A child switches a small quadcopter on and off through its roof. This button links the finger to a slide switch on the circuit board. Heights are in millimetres from the board's top.

- Switch: body top at 3.5. The lever is 2.0 long in the direction of travel and 1.5 wide, ends at 8.5 and travels 2.0.
- Roof: a slot 7.0 long and 4.5 wide, centred on the travel. Round it the roof's underside is at 9.3 or more, and its outside at about 11.
- The button is dropped on the lever before the roof goes on. After that it must not fall out, and the slot must stay covered in both positions.
- It should be easy to feel, but stand less than 2 above the roof.
- 200,000 a year, from a mould that opens in a straight line.

The roof can keep the button in, so it needs no fastening. It is a stem of 3.5 × 4.0 mm with a flange trapped under the slot. The flange is 9.5 mm long: shifted by 1 mm either way from the middle, it still reaches 0.25 mm past the slot's end. At 5.9 mm wide it overlaps each side by 0.7 mm. Its top is at 9.0 mm, just under the roof.

A pocket of 1.7 × 2.2 mm slips over the lever with 0.1 to 0.2 mm of play. The button rests on the lever's tip and hangs 0.2 mm clear of the switch body, so it does not rub there. A smaller hole goes on above the pocket and keeps the plastic from being thick in the middle.

The top stands about 1 mm above the roof, and its edges have a 0.5 mm round for the fingertip. Every face draws up or down, which suits a simple injection mould in ABS.

The part in CadQuery (millimetres):

```python
"""Power slider. Origin under its middle, 3.7 above the board's top. It slips over the switch's lever, and its flange keeps it under the roof.

ROOF_Z, BOARD_Z, SLIDER_Z and SLIDER_FLANGE are heights above the floor that the craft stands on. ROOF_Z is the roof's crest; at the slot the roof is 0.7 lower."""

import cadquery as cq

WALL = 1.0
DRAFT = 1.0
FINE_DRAFT = 0.6  # the stem under the flange, the pocket and the hole above it
PLAY = 0.2  # of the pocket over the lever, on length and width at its mouth
ROOF_Z = 34.8
BOARD_Z, BOARD_T = 22.2, 0.8
BOARD_TOP = BOARD_Z + BOARD_T
SLIDE_SWITCH_H = 3.5  # body height, along the lever
SLIDE_SWITCH_LEVER = 5  # how far the lever stands out
SLIDE_SWITCH_LEVER_X = 2  # lever size along the travel
SLIDE_SWITCH_LEVER_Y = 1.5  # lever size across
SLIDE_SWITCH_TRAVEL = 2  # travel from one position to the next
SLIDER_W, SLIDER_L, SLIDER_Z, SLIDER_FLANGE, SLOT_PLAY = 3.5, 4.0, 26.7, 31.0, 0.5

flange, top = SLIDER_FLANGE - SLIDER_Z, ROOF_Z + 0.2 - SLIDER_Z
seat = BOARD_TOP + SLIDE_SWITCH_H + SLIDE_SWITCH_LEVER - SLIDER_Z

stem = (
    cq.Workplane("XY", origin=(0, 0, flange))
    .workplane(invert=True)
    .rect(SLIDER_W, SLIDER_L)
    .extrude(flange, taper=FINE_DRAFT)
)
plate = (
    cq.Workplane("XY", origin=(0, 0, flange))
    .rect(SLIDER_W + 2.4, SLIDER_L + 2 * SLIDE_SWITCH_TRAVEL + 3 * SLOT_PLAY)
    .extrude(WALL)
)
knob = (
    cq.Workplane("XY", origin=(0, 0, flange + WALL))
    .rect(SLIDER_W, SLIDER_L)
    .extrude(top - flange - WALL, taper=DRAFT)
)
pocket = (
    cq.Workplane("XY")
    .rect(SLIDE_SWITCH_LEVER_Y + PLAY, SLIDE_SWITCH_LEVER_X + PLAY)
    .extrude(seat, taper=FINE_DRAFT)
)
hole = (
    cq.Workplane("XY", origin=(0, 0, seat))
    .rect(1.1, 1.6)
    .extrude(top - WALL - seat, taper=FINE_DRAFT)
)

slider = stem.union(plate).union(knob).faces(">Z").edges().fillet(0.5)

result = slider.cut(pocket).cut(hole)
```
